A safety scanner looks out of a 40 mm high slot around the rear of our robot. Fingers that enter the slot must not reach the belts and electronics ahead of it. Design the barrier.

Measure y rearward from the axle, x from the centreline and heights from the shelf it stands on.

- Slot: 0 to 40 high, across the rear and along both flanks as far forward as y 372.
- Scanner: 60 mm square, its forward face at y 368, top at 47.
- Circuit board: ends at y 357.
- Shell inside: x ±357 and y 467 just above the scanner's top, widening to x ±367 at the shelf. The shell is lowered over the guard, and its mouth is at x ±359.
- Shelf: M3 threads at x ±175 and ±195, y 348. Around each pair it is free from x 163 to 207 and y 340 to 363.

The only load is a hand's push. 200 a year, in dry air.

A wall alone would stop a straight finger but not one that reaches over it. So the guard is a wall with a roof to the rear, bent from one 3 mm sheet. I choose 5052-H32, which takes the 4 mm inner bend radius without cracking.

The wall fills y 363 to 366, between board and scanner with 2 mm left to the scanner. It is 708 mm long, which leaves at least 3 mm to the shell at each end. The roof's underside is at 50 mm, 3 mm above the scanner. It runs back to y 460, with 90 mm corner radii that follow the shell.

Two feet, 36 mm wide, bend forward into the free patches of the shelf, each with two 3.4 mm holes. Four screws are enough because the roof's bend stiffens the long wall. The feet point away from the slot, so their screws can't be reached through it.

Beside the feet the wall runs down to 1 mm above the shelf. If it ended where the feet's bends begin, it would leave a 7 mm gap, and the board is only 9 mm from the wall's rear face, where ISO 13857 asks for 20 mm. A relief cut on each side of each foot, 3 mm wide, lets the foot bend without tearing the wall. Gaps of up to 4 mm ask for only 2 mm.

At the wall's ends the gap to the shell grows to 13 mm at the shelf. That passes a whole finger and asks for 120 mm, but there are electronics within 50 mm. The wall can't grow past the shell's mouth, so each end has a plate of the same sheet, 36 mm high and cut to 2 mm from the shell. Above the plate the wall's gap is under 8 mm, which asks for 20 mm, and the electronics are over 30 mm away.

Two M3 screws in oblong holes hold each plate to the wall's rear face. The plates are fitted slid in, level with the wall's ends. Once the shell is on, they are slid out 11 mm and tightened with a long key through the slot. They must be slid in again before the shell is lifted, or it catches on them.

The plates are pieces of their own, so the program builds only their threads in the wall. Slid out, each has its lower corners at x 330 and 365, 1 mm above the shelf, and its upper ones at x 330 and 359.5, 37 mm above it. Its holes are 3.4 mm wide, at heights 10 and 28, and their end centres lie at x 338 and 349. Without the plates a finger still gets past the wall's ends, so the robot mustn't run until they are on and slid out.

The part in build123d (millimetres):

```python
"""Slot guard. Walls the rear slot off from the belt and the electrics."""

from build123d import *

def pair(x, y=0):
    return [(x, y), (-x, y)]


CLEAR = {3: 3.4, 4: 4.5, 5: 5.5, 6: 6.6, 8: 9}  # clearance holes
THIN = 3
CORNER_X = 255
SHELF_R = 99
GUARD_Y, GUARD_HIGH, GUARD_BEND, GUARD_ROOF = 366, 50, 4, 90  # the wall's rear face, the roof's underside, the inner radius, the roof's depth
GUARD_FEET, GUARD_FOOT = pair(185), (36, 19)
GUARD_SCREWS = [(x + u, GUARD_Y - 18) for x, _ in GUARD_FEET for u in (10, -10)]
GUARD_GAP = 1  # between wall and shelf, beside the feet
GUARD_RELIEFS = [(x + s * (GUARD_FOOT[0] + THIN) / 2, 0) for x, _ in GUARD_FEET for s in (1, -1)]  # cuts that free the feet's bends
END_SCREWS = pair(338, 10) + pair(338, 28)  # x and height of the threads for the end plates, which are pieces of their own
UP = (Align.CENTER, Align.CENTER, Align.MIN)


def rounds(points, d, z0, z1, mode=Mode.ADD):
    with Locations([(x, y, z0) for x, y in points]):
        Cylinder(d / 2, z1 - z0, align=UP, mode=mode)


GUARD_HALF, GUARD_ROOF_HALF = CORNER_X + SHELF_R, CORNER_X + GUARD_ROOF + 5
GUARD_WALL = (THIN + GUARD_BEND, GUARD_HIGH - GUARD_BEND)  # the heights between its two bends


def guard_roof():
    with BuildSketch(mode=Mode.PRIVATE) as roof:
        RectangleRounded(2 * GUARD_ROOF_HALF, 4 * GUARD_ROOF, GUARD_ROOF)
        with Locations((0, GUARD_ROOF)):
            Rectangle(4 * GUARD_ROOF_HALF, 4 * GUARD_ROOF, align=(Align.CENTER, Align.MAX), mode=Mode.SUBTRACT)
    return Pos(0, -GUARD_ROOF) * roof.sketch


low, high = GUARD_WALL
toe, eave = GUARD_Y - THIN - GUARD_BEND, GUARD_Y + GUARD_BEND
with BuildPart() as guard:
    with Locations((0, GUARD_Y - THIN / 2, GUARD_GAP)):
        Box(2 * GUARD_HALF, THIN, high - GUARD_GAP, align=UP)
    for places, wide, top in ((GUARD_FEET, GUARD_FOOT[0], low), (GUARD_RELIEFS, THIN, low + 1)):
        with Locations([(x, GUARD_Y - THIN / 2) for x, _ in places]):
            Box(wide, THIN, top, align=UP, mode=Mode.SUBTRACT)
    with BuildSketch(Plane.XY.offset(high)):
        with Locations((0, GUARD_Y - THIN / 2)):
            Rectangle(2 * GUARD_ROOF_HALF, THIN)
    revolve(axis=Axis((0, eave, high), (-1, 0, 0)), revolution_arc=90)
    extrude(Pos(0, eave, GUARD_HIGH) * guard_roof(), THIN, dir=(0, 0, 1))
    with BuildSketch(Plane.XY.offset(low)):
        with Locations([(x, GUARD_Y - THIN / 2) for x, _ in GUARD_FEET]):
            Rectangle(GUARD_FOOT[0], THIN)
    revolve(axis=Axis((0, toe, low), (-1, 0, 0)), revolution_arc=90)
    with Locations([(x, toe) for x, _ in GUARD_FEET]):
        Box(*GUARD_FOOT, THIN, align=(Align.CENTER, Align.MAX, Align.MIN))
    rounds(GUARD_SCREWS, CLEAR[3], 0, THIN, Mode.SUBTRACT)
    with BuildSketch(Plane.XZ.offset(-GUARD_Y)):
        with Locations(END_SCREWS):
            Circle(3 / 2)  # tapped M3
    extrude(amount=THIN, mode=Mode.SUBTRACT)

result = guard.part
```
